Survey instruments of up to 16 kg hang under a drone from two 12 mm laminate tubes, and four of these parts hold the tubes to the battery tray above, the more loaded two taking about 110 N each in a landing at twice the weight. The tube's axis lies 29 mm below the tray's flat underside; an M4 thread opens downward through a hole in the tray, 9.5 mm to one side of that axis. The screws in these four threads also hold up the tray itself, with 2.4 kg of batteries on it. Crews shift the tubes lengthwise to balance a payload, so the grip has to be released and tightened again in the field with one key.

One screw can do both jobs if it crosses the clamp's slit on its way up to the tray. Loosening it frees the tube, and tightening it grips the tube and pulls the hanger against the tray. One turn is enough to free the tube, and the screws must stay in, because without them the tray and its batteries fall.

So the part is a ring 18 mm across with a 12.05 mm bore, which leaves 3 mm of wall, and a 10 mm wide upright beside it that reaches the tray 29 mm above the tube's axis. A 1.5 mm slit runs from the bore out through the side, and the 4.5 mm screw hole passes through both jaws. Between bore and screw hole there is 1.2 mm of metal. That is thin, but the screw's clamping force goes through the jaws, not across that web.

At 10 mm thick it mills end-on from flat bar. The slit never closes on a 12 mm tube, so the tube takes the whole grip, and the screw's lever about the ring's closed side, 17 mm against 7.5 mm, makes that 2.3 times the screw's pull. At a usual 3 N m an M4 screw pulls about 3.7 kN, which puts 70 MPa on the tube and 210 MPa round its 2 mm wall, enough to crush a phenolic laminate. So the key must be a torque key set to 0.8 N m: that gives 1 kN, 19 MPa on the tube and 57 MPa round its wall, which the laminate bears. 110 N is little for 6061, so the sizes come from the screw and the tube.

CAD program (OpenSCAD, mm):

```openscad
// Rail hanger. A slit clamp; the screw that hangs it also draws it shut. Its origin lies on the tube's axis, which runs along z; y points up to the tray.

$fn = 96;

CLEAR = 4.5;  // M4
SLIT = 1.5;
TRAY_POSTS = [for (x = [-68, 68], y = [-40, 88]) [x, y]];  // the M4 threads above the tray, from the drone's middle
RAIL_D = 12;
RAIL_PITCH = 155;
HANGER_D = 18;
HANGER_T = 10;
HANGER_H = 29;
RAIL_OFFSET = RAIL_PITCH / 2 - TRAY_POSTS[3][0];
eps = 0.01;

module outline() {
    difference() {
        // round the inner corner between clamp and upright
        offset(r = -3) offset(delta = 3) {
            circle(d = HANGER_D);
            translate([0, -HANGER_D / 2])
                square([RAIL_OFFSET + HANGER_T / 2, HANGER_D]);
            translate([RAIL_OFFSET - HANGER_T / 2, 0])
                square([HANGER_T, HANGER_H]);
        }
        circle(r = RAIL_D / 2 + 0.025);
        translate([0, -SLIT / 2])
            square([2 * RAIL_OFFSET, SLIT]);
    }
}

module hanger() {
    difference() {
        linear_extrude(HANGER_T, center = true)
            outline();
        translate([RAIL_OFFSET, 0, 0])
            rotate([90, 0, 0])
                cylinder(d = CLEAR, h = 2 * HANGER_H + 2 * eps, center = true);
    }
}

hanger();
```
